Design the right pivot shaft of a tilting welding table. It carries the cradle in a plain bearing and also takes the tilt gear's torque. Lengths run outward from the cradle's mounting face.

- Mounting face: 30 mm bore, 12 deep, in a seat 86 across. Four M8 threads at 45 degrees and two 8 mm dowel holes, above and below, lie on a 66 mm circle.
- Gear sector: hub from 15 to 56, with a 14 x 9 key. It must slide on from outside and shift slightly to centre itself. The keyway stands 66 degrees up from the rearward horizontal with the table level.
- Bearing bush: bore 30, its inner face at 58.5.
- A retaining disc on an M10 bolt closes the end, 104 out.
- Loads: 390 N m between sector and cradle; 4.5 kN on the bush.
- Motion: 90 degrees, by hand.
- 300 a year.

The key sets the main diameter. On a 50 mm seat it carries 390 / 0.025 = 15.6 kN; on a 30 mm shaft it would be 26 kN. So the sector's seat is 49.9 mm, and only the journal beyond it drops to 29.9 mm, for 0.1 mm of running play. The step between them is the shoulder that meets the bush.

The part is turned from C45 in one piece, so no joint lies between seat and journal. Its flange is 84 x 14 mm. The screw heads sink into it, 8.5 mm deep, because the sector's hub sits 1 mm away. Their counterbores just clear the seat, by 0.8 mm.

Dowel holes of 7.98 mm grip the two pins that carry the torque into the cradle. Screw and dowel holes are turned 66 degrees from the keyseat, to bring the sector's teeth to the right place.

CAD program (CadQuery, mm):

```python
"""Right trunnion."""

import math
import cadquery as cq

TILT = 46
SHEET = 6  # thickness of the upright, the side plate that carries the bearing
UPRIGHT_X = 181  # inner face
UPRIGHT_OUT = UPRIGHT_X + SHEET
BOSS_L = 31
BOSS_SPIGOT_L = 11.5
BUSH_FLANGE_T = 3
JOURNAL_D = 30
RUN = 0.1
LOCATE = 0.04
CAP_THREAD = 18
END_PLAY = 0.15  # at shoulder and cap: the right pivot locates the cradle
SHOULDER_X = UPRIGHT_OUT - BOSS_SPIGOT_L - BUSH_FLANGE_T - END_PLAY
TRUNNION_END = UPRIGHT_OUT + BOSS_L + END_PLAY
CHANNEL_RIGHT = 102
CHEEK_SEAT = 12
TRUNNION_D, TRUNNION_T, TRUNNION_PCD, TRUNNION_SPIGOT = 84, 14, 66, 8
M8_SINK_D, M8_SINK = 14.5, 8.5  # for the head of an ISO 4762 M8
DOWEL_TIGHT = 7.98
SEAT_D, SEAT_PLAY = 50, 0.1  # under the sector
SECTOR_KEY = (14, 9, 40, 5.5)  # DIN 6885: width, height, length, depth in the shaft
WORM_RISE = 22
KEY_ANGLE = 90 + WORM_RISE - TILT  # the sector's key in the cradle
PITCH = {3: 0.5, 4: 0.7, 5: 0.8, 6: 1, 8: 1.25, 10: 1.5, 12: 1.75}
CLEAR = {3: 3.4, 4: 4.5, 5: 5.5, 6: 6.6, 8: 9, 10: 11}


def polar(r, angle):
    return r * math.cos(math.radians(angle)), r * math.sin(math.radians(angle))


def four(pcd, start=45):
    """Four places on a bolt circle."""
    return [polar(pcd / 2, start + 90 * k) for k in range(4)]


def tap_drill_depth(m, depth):
    return depth + 2 * PITCH[m]


# z = 0 is the face that bears on the cradle's mounting face
start = CHANNEL_RIGHT + CHEEK_SEAT
shoulder, end = SHOULDER_X - start, TRUNNION_END - start
SECTOR_KEY_AT = (TRUNNION_T + shoulder) / 2

flange = cq.Workplane("XY").circle(TRUNNION_D / 2).extrude(TRUNNION_T).edges("%CIRCLE").chamfer(0.5)
spigot = (
    cq.Workplane("XY", origin=(0, 0, -TRUNNION_SPIGOT))
    .circle((JOURNAL_D - LOCATE) / 2)
    .extrude(TRUNNION_SPIGOT)
    .faces("<Z").edges().chamfer(1)
)
seat = (
    cq.Workplane("XY", origin=(0, 0, TRUNNION_T))
    .circle((SEAT_D - SEAT_PLAY) / 2)
    .extrude(shoulder - TRUNNION_T)
    .faces(">Z").edges().chamfer(0.8)
)
journal = (
    cq.Workplane("XY", origin=(0, 0, shoulder))
    .circle((JOURNAL_D - RUN) / 2)
    .extrude(end - shoulder)
    .faces(">Z").edges().chamfer(1)
)
shaft = flange.union(spigot).union(seat).union(journal)

# A blind tapped hole, with the drilled hole that runs on under it.
shaft = (
    shaft.copyWorkplane(cq.Workplane("XY", origin=(0, 0, end)))
    .circle(10 / 2)
    .cutBlind(-CAP_THREAD)
    .copyWorkplane(cq.Workplane("XY", origin=(0, 0, end)))
    .circle((10 - PITCH[10]) / 2)
    .cutBlind(-tap_drill_depth(10, CAP_THREAD))
)

# screws
shaft = (
    shaft.copyWorkplane(cq.Workplane("XY", origin=(0, 0, TRUNNION_T)))
    .pushPoints(four(TRUNNION_PCD, 45 - KEY_ANGLE))
    .cboreHole(CLEAR[8], M8_SINK_D, M8_SINK, TRUNNION_T)
)

# the key's seat, on the +x side
keyseat = (
    cq.Workplane(cq.Plane(origin=(SEAT_D / 2 - SECTOR_KEY[3], 0, SECTOR_KEY_AT), xDir=(0, 0, 1), normal=(1, 0, 0)))
    .slot2D(SECTOR_KEY[2], SECTOR_KEY[0])
    .extrude(SEAT_D / 4)
)
shaft = shaft.cut(keyseat)

# dowels
shaft = (
    shaft.copyWorkplane(cq.Workplane("XY", origin=(0, 0, TRUNNION_T)))
    .pushPoints(four(TRUNNION_PCD, 90 - KEY_ANGLE)[::2])
    .hole(DOWEL_TIGHT, TRUNNION_T)
)

result = shaft
```
